This part bolts a 36 kg robot arm to its stand and lets the supply in. Datum: the stand's face, z up, angles from +X.

Stand: M8 screws at 45°, 135°, 225° and 315°, and 8 mm dowels at 90° and 270°, standing 8 mm proud, all on a 170 mm circle.

Top, rim at z = 98.7: a 135.9 mm spigot enters by 14 mm. Its twelve M5 threads lie 6.5 mm below the rim from 15°, its 3 mm key 3 mm below at 0°. Under the 148 mm joint a 2 mm thick rubber ring covers the top 13 mm.

Underneath: a 156 x 1.5 mm plate on a 0.8 mm seal, with six M3 button screws on a 147 mm circle from 30°, all clear of the stand.

Side: an M20 x 1.5 connector at 180°, z = 30, thread 12 mm long.

Loads: 340 N m overturning, 330 N m twist; for a moment, when the brakes catch the moving arm, up to 530 and 520 N m. Dust and splashes. 5,000 a year.

Overturning puts at most 530/(2 x 0.085) = 3,100 N on one M8 screw, when the brakes catch the arm, which is little for it. What matters is a stiff path from a 148 mm joint to a 170 mm screw circle, so the body is a cone, 190 mm across at the bottom.

Turned from bar it would start at 7.6 kg, most of it swarf. At 5,000 a year I forge it in 6061-T6, then turn the socket, bore, rim and underside, mill the scallops, whose upright walls no die would release, and drill in a jig.

Four scallops of 20 mm radius let a key reach the M8 heads, and still leave 7 mm of wall to the 138 mm bore. There is 12 mm of metal under each head. One dowel gets a round hole; the other gets an 8 x 10 mm slot pointing at it, so that pitch errors don't jam. The underside is recessed by 4.5 mm, which keeps the plate's screw heads off the stand. A spot face at 85 mm radius leaves 16 mm of wall for the connector's thread.

The part in CadQuery (millimetres):

```python
"""Foot."""

import math
import cadquery as cq

SHOULDER_HEIGHT = 180.7
GAP = 1  # at each seam, between the socket's rim and the next piece
LEAD = 0.5  # lead-in chamfer
REBATE = 1.2
KEY_D = 3
KEY_DOWN = 3
HEAD_SINK = 0.25  # seam screws lie so far under the rubber ring
PITCH = {2: 0.4, 2.5: 0.45, 3: 0.5, 4: 0.7, 5: 0.8, 6: 1, 8: 1.25}


def polar(r, degrees, z=0):
    return r * math.cos(math.radians(degrees)), r * math.sin(math.radians(degrees)), z


def around(count):
    """Even angles, half a step off the X axis."""
    return [(k + 0.5) * 360 / count for k in range(count)]


class Size:
    """One size of joint module."""

    def __init__(self, d, front, ring, spigot, screw, seam_screws):
        self.r = d / 2
        self.front = front
        self.ring = ring
        self.spigot = spigot
        self.screw = screw
        self.seam_screws = seam_screws
        self.screw_down = (ring - GAP) / 2


LARGE = Size(d=148, front=81, ring=14, spigot=136, screw=5, seam_screws=12)
FOOT_D, FOOT_RIM, FOOT_H = 190, 20, SHOULDER_HEIGHT - LARGE.front - GAP
FOOT_PCD, FOOT_HOLE, FOOT_SINK, FOOT_PIN, SCALLOP_R, SCALLOP_AT = 170, 8.5, (14, 7), (8, 9), 20, 96
FOOT_PIN_AT, FOOT_SLOT_AT, FOOT_SLOT_L = 90, 270, 10  # for the stand's two 8 mm dowels: a reamed hole, and a slot that points at it
FOOT_BORE = 138
COVER_D = 156
COVER_UP = 4.5
COVER_PCD = 147
INLET_D = 20
INLET_Z = 30
INLET_FACE = 85
INLET_SPOT = 30


def turned(points):
    """The outline to revolve: (radius, height)."""
    return cq.Workplane("XZ").polyline(points).close().revolve(360, (0, 0, 0), (0, 1, 0))


def drilled(d, depth):
    """A drilled hole, down from the origin."""
    return turned([(0, 1), (d / 2, 1), (d / 2, -depth), (0, -depth - 0.3 * d)])


def drill_depth(d, depth):
    return depth + 3 * PITCH[d]


def tapped(d, depth):
    """A blind thread, down from the origin."""
    core, deep = d - PITCH[d], drill_depth(d, depth)
    return turned([(0, 1), (d / 2, 1), (d / 2, -depth), (core / 2, -depth), (core / 2, -deep), (0, -deep - 0.3 * core)])


def facing_down(tool, point):
    return tool.rotate((0, 0, 0), (1, 0, 0), 180).translate(point)


def socket_profile(j, face=0):
    """From the outside under the rubber ring, over the rim, down to the socket's floor."""
    outer, bore, step = j.r - REBATE, j.spigot / 2, face - j.ring + GAP
    return [(j.r, step), (outer, step), (outer, face), (bore + LEAD, face), (bore, face - LEAD), (bore, face - j.ring)]


def seam_screw_hole(j, face=0):
    """A countersunk hole under the rubber ring, on the X axis"""
    sink, hole = 1.12 * j.screw + HEAD_SINK, (j.screw + 0.2) / 2
    return (
        cq.Workplane("XZ", origin=(j.r - REBATE, 0, face - j.screw_down))
        .polyline([(0.5, 0), (0.5, sink + 0.5), (hole - sink, hole), (-7, hole), (-7, 0)])
        .close()
        .revolve(360, (0, 0, 0), (1, 0, 0))
    )


def foot_profile():
    j, r = LARGE, FOOT_D / 2
    throat = j.spigot / 2 - 2
    return [(COVER_D / 2 + 0.3, 0), (r - 1, 0), (r, 1), (r, FOOT_RIM), (j.r, FOOT_H - j.ring - 2), *socket_profile(j, FOOT_H), (throat, FOOT_H - j.ring), (throat, FOOT_H - 25),
            (FOOT_BORE / 2, FOOT_H - 40), (FOOT_BORE / 2, COVER_UP), (COVER_D / 2 + 0.3, COVER_UP)]


# Body, with scallops over the four bolts
rim = cq.Workplane("XY", origin=(0, 0, FOOT_RIM - 1))
scallops = rim.pushPoints([polar(SCALLOP_AT, a) for a in around(4)]).circle(SCALLOP_R).extrude(FOOT_H - FOOT_RIM + 1)
foot = (
    turned(foot_profile())
    .cut(scallops)
    .copyWorkplane(rim)
    .pushPoints([polar(FOOT_PCD / 2, a) for a in around(4)])
    .cboreHole(FOOT_HOLE, FOOT_SINK[0], FOOT_SINK[1], FOOT_RIM)
)

# Dowel hole and slot
pin_at = polar(FOOT_PCD / 2, FOOT_PIN_AT)
foot = foot.cut(facing_down(drilled(FOOT_PIN[0] - 0.2, FOOT_PIN[1] + 1), pin_at))
foot = foot.cut(cq.Workplane("XY").pushPoints([pin_at]).circle(FOOT_PIN[0] / 2).extrude(FOOT_PIN[1]))
foot = foot.cut(
    cq.Workplane("XY")
    .pushPoints([polar(FOOT_PCD / 2, FOOT_SLOT_AT)])
    .slot2D(FOOT_SLOT_L, FOOT_PIN[0], FOOT_SLOT_AT)
    .extrude(FOOT_PIN[1])
)

# Cover screws
for a in around(6):
    foot = foot.cut(facing_down(tapped(3, 7.5), polar(COVER_PCD / 2, a, COVER_UP)))

# Cable inlet and its spot face
inlet = cq.Workplane("YZ", origin=(-INLET_FACE, 0, INLET_Z))
foot = foot.cut(inlet.circle(INLET_D / 2).extrude(25)).cut(inlet.circle(INLET_SPOT / 2).extrude(-15))

# Countersunk holes and the key's slot, under the rubber ring
for a in around(LARGE.seam_screws):
    foot = foot.cut(seam_screw_hole(LARGE, FOOT_H).rotate((0, 0, 0), (0, 0, 1), a))
foot = foot.cut(cq.Workplane("XY", origin=(LARGE.r - 4, 0, FOOT_H)).box(8, KEY_D + 0.1, 2 * (KEY_DOWN + 2)))

result = foot
```
